This frame links hip and knee drives in a running robot's left leg; 100 a year, for dusty use with falls. From the hip flange's centre (x forward, y left, z up, mm), the flange above has a 25 recess, 2 deep, with six M5 threads and a 4 dowel on a 42 circle, the dowel toward −y. The knee axis lies along y at z −165: output face y 33, mounting face y 25, body 98 across running inboard, its edge at that face chamfered 2, pilot 71, six M4 threads on an 81 circle, the first 30° from upright. The shank's plate, 64 wide, sweeps y 33 to 42 and must stop 4° beyond 0 and 135°. The shank's body inboard of it, y 20 to 33, has its rear corner 22 behind and 75 below the knee axis when the leg is straight. Covers take M3 screws at (x, z) 0, −14 and 18, −96 outside, ±18, −40 inside, and at radius 50 round the knee, y 28.5, 24° above and 80° below forward. Loads: 1,000 N, 100 N m knee torque, 80 N m sideways above the knee.

Hip flange and knee face stand square to each other, so the frame is an angle milled from one block of 7075: a 9 mm pad on top and a 7 mm plate down the outside, widening to a ring of 50 mm radius round the knee drive.

Two ribs, 5 mm thick and 18 mm deep, stiffen the plate. They can't pass the drive's body, so they end above it. There the plate alone, about 66 x 7 mm, takes the 80 N m: 80,000 / 539 = 148 MPa nominal. A square rib end would add a sharp notch at that place, so the ribs run out on an 8 mm radius.

The knee drive's screw heads are sunk 4 mm, flush with the outer face, because the shank's plate sweeps past 1 mm away.

That plate also needs its stops. A 6 mm high boss on the ring catches it when the leg is straight, and the rear rib catches the shank when the leg is folded.

CAD program (build123d, mm):

```python
"""Left thigh frame."""

import math
from dataclasses import dataclass, replace
from functools import cache
from build123d import *

YAW_Z = -125
THIGH = 290
KNEE_Z, KNEE_Y = -THIGH - YAW_Z, 33  # knee flange from the yaw flange
PLAY = 0.04
LEAD = 0.4  # lead-in chamfer
PITCH = {2: 0.4, 2.5: 0.45, 3: 0.5, 4: 0.7, 5: 0.8, 6: 1, 8: 1.25}
CLEAR = {2: 2.4, 2.5: 2.9, 3: 3.4, 4: 4.5, 5: 5.5, 6: 6.6, 8: 9}
COUNTERBORE = {2.5: 4.9, 3: 6.1, 4: 7.6, 5: 9.2}
BEARINGS = {"683": (3, 7, 3), "685": (5, 11, 5), "6700": (10, 15, 4), "6001": (12, 28, 8)}


@dataclass(frozen=True)
class Module:
    """A joint module. Its output face is z = 0, its body lies toward -z and its sockets look along +x."""
    name: str
    d: float  # housing
    bore: float  # stator seat
    gap: float  # air gap diameter
    stack: float  # length of the laminations
    cup: float  # rotor seat
    gear: float  # module of the teeth
    ring_teeth: int  # one ring gear serves both stages
    faces: tuple  # width of the planets, first and second stage
    bearing: tuple  # crossed roller: bore, outside, width
    pilot_bearing: str
    nose: float  # pilot of the housing
    setback: float  # its end behind the output face
    seat: float  # mounting face behind the output face
    front: float  # front wall
    collar: float  # flange of the ring gear
    mount: tuple  # bolt circle, thread, screw length
    output: tuple  # bolt circle, thread, screw length
    pad: float  # link under the heads of the output screws
    pilot: float
    dowel: float
    lid: tuple  # thread and length of the cover screws
    board: str
    rated: float
    peak: float
    speed: float

    SUN_TEETH = (24, 30)  # first and second stage, each with three planets
    LIP = 2  # output face to bearing
    ratio = property(lambda m: round(math.prod(1 + m.ring_teeth / teeth for teeth in m.SUN_TEETH), 3))
    shaft = property(lambda m: BEARINGS[m.pilot_bearing][0] + 1)  # of the first sun, through the hollow second one
    bolts = property(lambda m: circle_of(m.output[0], 4, 45) if m.board == "Mini" else circle_of(m.output[0]))
    race = property(lambda m: (m.bearing[0] + m.bearing[1]) / 4)
    hub = property(lambda m: BEARINGS[m.pilot_bearing][1] + m.output[1] - 0.5)
    z_bearing = property(lambda m: -m.LIP - m.bearing[2])
    z_flange = property(lambda m: m.z_bearing + 1)
    z_hub = property(lambda m: m.z_flange + 1.5)
    z_carrier = property(lambda m: m.pad - m.output[2] - 0.5)
    z_wall = property(lambda m: -m.seat - m.front)
    z_collar = property(lambda m: m.z_wall - m.collar)
    z_core = property(lambda m: m.z_collar - 3)
    z_web = property(lambda m: m.z_core - m.stack)
    z_shield = property(lambda m: m.z_web - 3.5)
    z_end = property(lambda m: m.z_shield - 1.5)
    z_rim = property(lambda m: m.z_shield - 5)
    z_magnet = property(lambda m: m.z_rim - 0.5)
    z_board = property(lambda m: m.z_rim - 2)
    z_back = property(lambda m: m.z_board - 11.5)
    board_d = property(lambda m: m.bore - 3.5)
    lid_circle = property(lambda m: (m.d + m.bore) / 2)
    board_screws = property(lambda m: [(math.sqrt((m.board_d / 2 - 3.25) ** 2 - y * y), y) for y in (-17, 17)])
    terminals = property(lambda m: [(-math.sqrt((m.gap / 2 + 1) ** 2 - y * y), y) for y in (-m.gap / 5, 0, m.gap / 5)])
    terminal_d = property(lambda m: 1.5 if m.board == "Large" else 1)
    contacts = property(lambda m: 1 if m.board == "Mini" else LEG_CONTACTS)  # of a socket, for each pole of the supply
    socket_y = property(lambda m: SOCKETS[m.contacts][0])
    notch = property(lambda m: SOCKETS[m.contacts][1])
    socket_x = property(lambda m: math.sqrt((m.board_d / 2) ** 2 - (m.notch / 2 - 1) ** 2))


LARGE = Module("Large", d=98, bore=89, gap=74, stack=20, cup=68, gear=0.6, ring_teeth=96, faces=(5.5, 12), bearing=(50, 66, 8), pilot_bearing="685", nose=71, setback=0.5, seat=8, front=3, collar=4.5,
               mount=(81, 4, 10), output=(42, 5, 20), pad=4, pilot=25, dowel=4, lid=(2.5, 10), board="Large", rated=34, peak=100, speed=1260)
MEDIUM = replace(LARGE, name="Medium", stack=12, faces=(3, 6.5), rated=20, peak=60, speed=1430)
SPIGOT = 1.6  # of a link, into the output flange
LEG_CONTACTS = 2  # contacts and wires side by side in each pole of a leg's supply
SOCKETS = {1: (6, 25), 2: (7.1, 29)}  # by the contacts in a pole: a driver's two sockets from its middle, and the notch for their plugs
UP = (0, 0, 1)
YAW_PAD = Plane((0, 0, 0), (0, -1, 0), (0, 0, -1))
KNEE_SEAT = Plane((0, KNEE_Y, KNEE_Z), UP, (0, 1, 0))
THIGH_PAD_T = 9
THIGH_HALF = 32
KNEE_HALF = 32
KNEE_RING_R = 50
RIB_END, RIB_COVE = KNEE_Z + 47, 8  # the thigh's ribs run out into its plate on this radius, under the knee module's chamfer
OVERRUN = 4  # the knee's stops stand so many degrees past its range
LEFT = (0, 1, 0)
RIGHT = (0, -1, 0)
THIGH_OUT_SPOTS = [(x, KNEE_Y - 1, z, LEFT) for x, z in ((0, -14), (18, -96))]
THIGH_IN_SPOTS = [(x, KNEE_Y - LARGE.seat, z, RIGHT) for x, z in ((-18, -40), (18, -40))]
KNEE_CAP_ANGLES = (24, -80)


def polar(r, angle):
    return r * math.cos(math.radians(angle)), r * math.sin(math.radians(angle))


def circle_of(diameter, count=6, start=30):
    return [polar(diameter / 2, start + 360 * k / count) for k in range(count)]


def both(points):
    """Half an outline, completed about its upright axis."""
    return [*points, *((-p[0], *p[1:]) for p in reversed(points) if p[0])]


def shape(points):
    """A face from corners (u, v) or (u, v, radius)."""
    marks = []
    for a, b, c in zip([points[-1], *points], points, [*points[1:], points[0]]):
        at = Vector(*b[:2])
        u, v = (Vector(*a[:2]) - at).normalized(), (Vector(*c[:2]) - at).normalized()
        r, half = b[2] if len(b) > 2 else 0, math.radians(u.get_angle(v)) / 2
        marks.append([at + u * (r / math.tan(half)), at + (u + v).normalized() * (r / math.sin(half) - r), at + v * (r / math.tan(half))] if r else [at])
    return joined(marks)


def belt(circles):
    """A face whose edge runs anticlockwise round circles (u, v, radius); a negative radius is passed on its other side."""
    normals = []
    for a, b in zip(circles, [*circles[1:], circles[0]]):
        normals.append(math.degrees(math.atan2(b[1] - a[1], b[0] - a[0]) - math.acos((a[2] - b[2]) / math.dist(a[:2], b[:2]))))
    marks = []
    for (u, v, r), come, go in zip(circles, [normals[-1], *normals], normals):
        sweep = (go - come) % 360 - (360 if r < 0 else 0)
        marks.append([Vector(u, v) + polar(r, come + sweep * f) for f in ((0, 0.5, 1) if r else (0,))])
    return joined(marks)


def joined(marks):
    """Arcs (three points) and corners (one point), joined by straight lines."""
    edges = []
    for mark, after in zip(marks, [*marks[1:], marks[0]]):
        if len(mark) == 3:
            edges.append(Edge.make_three_point_arc(*mark))
        if (mark[-1] - after[0]).length > 1e-6:
            edges.append(Edge.make_line(mark[-1], after[0]))
    face = Face(Wire(edges))
    return face if face.normal_at().Z > 0 else -face


def oblong(u0, u1, v0, v1, r=0):
    return shape([(u0, v0, r), (u1, v0, r), (u1, v1, r), (u0, v1, r)])


def slab(plane, sketch, start, end, mode=Mode.ADD):
    """Extrudes a sketch between two heights over its plane."""
    extrude(plane.offset(start) * sketch, end - start, dir=plane.z_dir, mode=mode)


def across(sketch, y0, y1, mode=Mode.ADD):
    """Extrudes a side view (x, z) from y0 to y1."""
    slab(Plane.XZ, sketch, -y1, -y0, mode)


def chamfered(points):
    """A half section from corners (r, z) or (r, z, chamfer)."""
    out = []
    for a, b, c in zip([points[-1], *points], points, [*points[1:], points[0]]):
        out += [tuple(b[i] + (n[i] - b[i]) * b[2] / math.dist(n[:2], b[:2]) for i in (0, 1)) for n in (a, c)] if len(b) > 2 else [b]
    return out


def turned(points, plane=Plane.XY, mode=Mode.ADD):
    """Revolves a half section about the plane's normal."""
    revolve(plane * (Plane.XZ * shape(chamfered(points))), Axis(plane.origin, plane.z_dir), mode=mode)


def drilled(plane, points, d, depth):
    """Holes from the plane downward."""
    with Locations([plane.location * Pos(*p) for p in points]):
        Cylinder(d / 2, depth, align=(Align.CENTER, Align.CENTER, Align.MAX), mode=Mode.SUBTRACT)


def tapped(plane, points, thread, depth):
    """Blind tapped holes; the core hole goes two pitches further."""
    drilled(plane, points, thread, depth)
    drilled(plane, points, round(thread - PITCH[thread] + 0.001, 2 if thread < 3 else 1), depth + 2 * PITCH[thread])


def module_seat(m, seat, lead=LEAD):
    """Pilot bore and counterbored holes in a link's ring, which lies between 1 and m.seat behind the output face."""
    r = m.nose / 2
    turned([(0, -1), (r, -1), *[(r, lead - m.seat)] * bool(lead), (r + lead, -m.seat), (0, -m.seat)], seat, Mode.SUBTRACT)
    circle, thread, _ = m.mount
    drilled(seat.offset(-1), circle_of(circle), CLEAR[thread], m.seat - 1)
    drilled(seat.offset(-1), circle_of(circle), COUNTERBORE[thread], thread)


def output_pad(m, pad, thickness, sunk=True, counterbore=None):
    """Spigot, centre hole, dowel hole and counterbored holes where a link sits on an output flange."""
    r = (m.pilot - PLAY) / 2
    turned([(0, 0), (r, 0), (r, -SPIGOT, LEAD), (0, -SPIGOT)], pad)
    circle, thread, _ = m.output
    top = pad.offset(thickness)
    drilled(top, m.bolts, CLEAR[thread], thickness)
    if sunk:
        drilled(top, m.bolts, counterbore or COUNTERBORE[thread], thickness - m.pad)
    drilled(top, [(0, 0)], COUNTERBORE[thread], thickness + SPIGOT)
    drilled(top, [(circle / 2, 0)], m.dowel + 0.1, thickness)


def spot(x, y, z, way):
    """A screw's place on a frame's face; way points out of the frame."""
    return Plane((x, y, z), z_dir=way)


def shell_threads(spots, through=None):
    """M3 threads for a shell's screws: blind, or through a plate of that thickness."""
    for s in spots:
        drilled(spot(*s), [(0, 0)], 3, through) if through else tapped(spot(*s), [(0, 0)], 3, 6.5)


def limb_plate(half, z, r):
    """Side view of a plate that hangs from z = 0 and widens into a ring."""
    blend = z + math.sqrt((r + 12.5) ** 2 - (half + 12) ** 2)
    return belt([(half, 0, 0), (-half, 0, 0), (-half - 12, blend, -12), (0, z, r), (half + 12, blend, -12)])


def knee_cap_spots():
    ways = [polar(1, a) for a in KNEE_CAP_ANGLES]
    return [(KNEE_RING_R * x, KNEE_Y - 4.5, KNEE_Z + KNEE_RING_R * z, (x, 0, z)) for x, z in ways]


@cache
def make_left_thigh_frame():
    """Stretched, the shank's knee plate stops against the boss on the ring; folded, the back of the shank's body stops against the rear rib."""
    outer, inner, half, toe = KNEE_Y - 1, KNEE_Y - LARGE.seat, THIGH_HALF, RIB_END - RIB_COVE
    stop = shape([(KNEE_HALF, -19, 1), (KNEE_HALF, -30, 1), (39, -30, 2), (46, -19, 1)])
    with BuildPart() as part:
        slab(Plane.XY, shape([(-half, outer), (-half, -half, half - 1), (half, -half, half - 1), (half, outer)]), -THIGH_PAD_T, 0)
        across(limb_plate(half, KNEE_Z, KNEE_RING_R), inner, outer)
        across(shape(both([(half - 5, -THIGH_PAD_T, 6.5), (half - 5, toe), (half, toe), (half, 0)])), 7, inner)  # ribs
        slab(Plane.YZ, shape([(inner, toe), (inner, RIB_END, RIB_COVE), (0, RIB_END), (0, toe)]), -half, half, Mode.SUBTRACT)
        across(oblong(-10, 10, -88, -42, 8), inner, outer, Mode.SUBTRACT)
        across(Pos(0, KNEE_Z) * Rot(0, 0, OVERRUN) * stop, outer, outer + 6)
        module_seat(LARGE, KNEE_SEAT)
        output_pad(MEDIUM, YAW_PAD, THIGH_PAD_T, sunk=False)
        shell_threads(THIGH_OUT_SPOTS + THIGH_IN_SPOTS, outer - inner)
        shell_threads(knee_cap_spots())
    return part.part


result = make_left_thigh_frame()
```
